This plate closes a photoresist pump's metering chamber from below and joins the pump head to its frame. Positions x/y in mm; front face y 0, underside z 0.
Above, z 13: PTFE block, dropping 2.5 at 45° from y 95.5; M4 bolts, 630 N each, at −38.5/29, −41.5/67.5, −13.5/7.5, 22.5/9.5, 45.5/28.5, 45.5/67, −19/93, 25/92.5; 3 mm dowels at −38/10.5, 43/10.5, −38/89, 43/89.
At 2.5/47.5: rolling diaphragm under 172 kPa, wall in a 45 bore, rim 59x1.5 on a 52x1.5 O-ring; piston skirt, 55 across, stopping at z 0; drive spigot 59.9x2, M4 screws on a 47.14 square.
Below: M4 pillars at −24/14, −24/88, 29/14, 16/88; M10x1 sensor at 31.15/86.5; tube guide, M3 at −42.3/18.5, −42.3/84.5.
Edges: bulkhead at y 0, M3 at x ±26.5, z 4.5; panels at x −46.5 and 51.5, M3 at y 92.5, z 3.5.
Solvent vapour. 1,500 a year.

Eight bolts at 630 N press 5,040 N on a PTFE block that creeps, so the plate has to stay flat while the block settles. I mill it from 304 stainless steel, which also stands the solvent's vapour, and passivate it.

The diaphragm's recess is 59.2 across and 1.45 deep: the 1.5 rim stands 0.05 proud and is nipped by the block. In its floor a groove 1.15 deep squeezes the O-ring by 0.35/1.5 = 23%. The bore's upper edge is rounded 0.5, because the diaphragm's wall bends over it. Bore, recess and dowel holes are cut in one set-up, so that the diaphragm lines up with the block.

Underneath, a groove 54 to 60 across and 2.2 deep centres the drive's spigot. The land left inside it is the piston skirt's upper stop.

The head bolts thread right through. The blind M4 holes from below end 10.6 up, points included, which leaves 2.4 of the 13 under the block.

The model, in build123d:

```python
"""Bottom plate."""

import math
from build123d import *

X, Y, Z = Vector(1, 0, 0), Vector(0, 1, 0), Vector(0, 0, 1)
PITCH = {2: 0.4, 2.5: 0.45, 3: 0.5, 4: 0.7, 5: 0.8, 6: 1, 8: 1, 10: 1, 11.11: 1.27, 12: 1.5, 16: 1.5, 30: 1, 32: 1}  # fine from M8 on; 11.11 is 7/16-20 UNF
DEPTH = {2: 4, 2.5: 7.5, 3: 6, 4: 7.5, 5: 5.5}  # of blind threads
HEAD_X, HEAD_W, HEAD_L = 2.5, 98, 101
LEFT, RIGHT = HEAD_X - HEAD_W / 2, HEAD_X + HEAD_W / 2
BOTTOM_T = 13
Z_BOTTOM = 68.5
STEP_LOW = (95.5, -2.5)
BOLTS = [(-38.5, 29), (-41.5, 67.5), (-13.5, 7.5), (22.5, 9.5), (45.5, 28.5), (45.5, 67), (-19, 93), (25, 92.5)]
DOWELS = [(HEAD_X + s * 40.5, y) for s in (-1, 1) for y in (10.5, 89)]
DOWEL_D = 3
DOWEL_IN = 5
AXIS = (HEAD_X, 47.5)
NIP, RIM_PLAY = 0.05, 0.2  # each diaphragm's rim is thicker than the room left for it in the recess that locates it, and is pressed into its block
BORE = 45
ROLL_RIM, RIM_T, ROLL_EDGE = 59, 1.5, 0.5
ROLL_RING = (52, 52)
GLAND_W, GLAND_DEPTH = 2, 1.15
OUTLET_SLANT = 10.5
SENSOR_Y = 86.5
PORT_PITCH = 19
VENT_X, FILTER_X, PURGE_X, OUTLET_X = LOW_XS = [-24 + k * PORT_PITCH for k in range(4)]
LOW_BOSS = 113.5
SOCKET_L = 17
GUIDE_SCREWS = [(LEFT + 4.2, y) for y in (18.5, 84.5)]
HEAD_SCREWS = [(s * 26.5, 73) for s in (-1, 1)]  # in the bottom plate only, so that the layers above are free to settle
PANEL_SCREWS = FRONT_LOW, FRONT_HIGH, REAR_HIGH, REAR_LOW = [(-10, 6.5), (-10, 61), (92.5, 72), (123, 7.5)]
MOTOR_HOLES = 47.14
SPIGOT_L = 2
SPIGOT_SEAT, SPIGOT_GROOVE = 60, (3, SPIGOT_L + 0.2)
MOTOR_SCREWS = [(sx * MOTOR_HOLES / 2, sy * MOTOR_HOLES / 2) for sx in (-1, 1) for sy in (-1, 1)]
PILLARS = [(-24, 14), (-24, 88), (29, 14), (16, 88)]  # the last leaves room for the pressure sensor
TIGHT = 0.02


def at(x, y, z, way=Z):
    """The place of a piece whose own z points along way."""
    return Plane((x, y, z), x_dir=Z.cross(way) * math.copysign(1, way.X) if way.X else X, z_dir=way).location


def outline(*corners):
    """A face through corners (u, v) or (u, v, radius)."""
    with BuildSketch(mode=Mode.PRIVATE) as face:
        Polygon(*[c[:2] for c in corners], align=None)
        for u, v, r in (c for c in corners if len(c) == 3):
            fillet(face.vertices().sort_by_distance((u, v))[0], r)
    return face.face() if face.face().normal_at().Z > 0 else -face.face()


def turned(*corners, place=Location(), mode=Mode.ADD):
    """A profile of (radius, z), revolved."""
    revolve(place * (Plane.XZ * outline(*corners)), Axis(place), mode=mode)


def rod(d, z0, z1, place=Location(), mode=Mode.ADD):
    with Locations(place * Pos(0, 0, (z0 + z1) / 2)):
        Cylinder(d / 2, abs(z1 - z0), mode=mode)


def drill(mouth, way, d, depth):
    """A drilled hole with its point."""
    turned((0, 0), (d / 2, 0), (d / 2, depth), (0, depth + 0.3 * d), place=at(*mouth, way), mode=Mode.SUBTRACT)


def tap(mouth, way, d, depth=None, drilled=None):
    """A blind tapped hole, as a rule drilled three pitches deeper."""
    depth = depth or DEPTH[d]
    drill(mouth, way, d - PITCH[d], drilled or depth + 3 * PITCH[d])
    rod(d, 0, depth, at(*mouth, way), Mode.SUBTRACT)


def ream(mouth, way, d, depth, drilled):
    """A blind reamed seat in a deeper drilled hole."""
    drill(mouth, way, round(d - 0.2, 1), drilled)
    rod(d, 0, depth, at(*mouth, way), Mode.SUBTRACT)


def ring_groove(place, bore, width=GLAND_W, depth=GLAND_DEPTH):
    """A round groove; as a rule for the O-ring behind a diaphragm's rim, which it squeezes 23%."""
    r = bore / 2
    turned((r, 0), (r + width, 0), (r + width, depth), (r, depth), place=place, mode=Mode.SUBTRACT)


def layer(t, under=None, over=None):
    """One layer of the head with the steps of its two seams; its underside is z = 0."""
    def seam(z, step):
        y, rise = step or (0, 0)
        return [(0, z), *([(y, z), (y + abs(rise), z + rise)] if step else []), (HEAD_L, z + rise)]
    extrude(Plane.YZ.offset(LEFT) * outline(*seam(0, under), *seam(t, over)[::-1]), HEAD_W)


def on_outlet(y):
    """A place on the outlet passage, which slants from the floor of its socket to the chamber."""
    return Vector(OUTLET_X - (LOW_BOSS - SOCKET_L - y) * math.tan(math.radians(OUTLET_SLANT)), y)


t, seat, r, rim = BOTTOM_T, BOTTOM_T - RIM_T + NIP, BORE / 2, (ROLL_RIM + RIM_PLAY) / 2
with BuildPart() as plate:
    layer(t, over=STEP_LOW)
    turned((0, 0), (r, 0), (r, seat, ROLL_EDGE), (rim, seat), (rim, t), (0, t), place=Pos(*AXIS), mode=Mode.SUBTRACT)
    ring_groove(at(*AXIS, seat, -Z), ROLL_RING[1])
    ring_groove(Pos(*AXIS), SPIGOT_SEAT - 2 * SPIGOT_GROOVE[0], *SPIGOT_GROOVE)
    for x, y in BOLTS:
        rod(4, 0, t, Pos(x, y), Mode.SUBTRACT)
    for x, y in DOWELS:
        ream((x, y, t), -Z, DOWEL_D - TIGHT, DOWEL_IN + 0.5, DOWEL_IN + 1.5)
    rod(10, 0, t, Pos(on_outlet(SENSOR_Y)), Mode.SUBTRACT)  # M10 x 1 for the pressure sensor
    for x, y in MOTOR_SCREWS:
        tap((AXIS[0] + x, AXIS[1] + y, 0), Z, 4)
    for x, y in PILLARS:
        tap((x, y, 0), Z, 4)
    for x, y in GUIDE_SCREWS:
        tap((x, y, 0), Z, 3)
    for x, z in HEAD_SCREWS:
        tap((x, 0, z - Z_BOTTOM), Y, 3)
    for side, way in ((LEFT, X), (RIGHT, -X)):
        tap((side, REAR_HIGH[0], REAR_HIGH[1] - Z_BOTTOM), way, 3)

result = plate.part
```
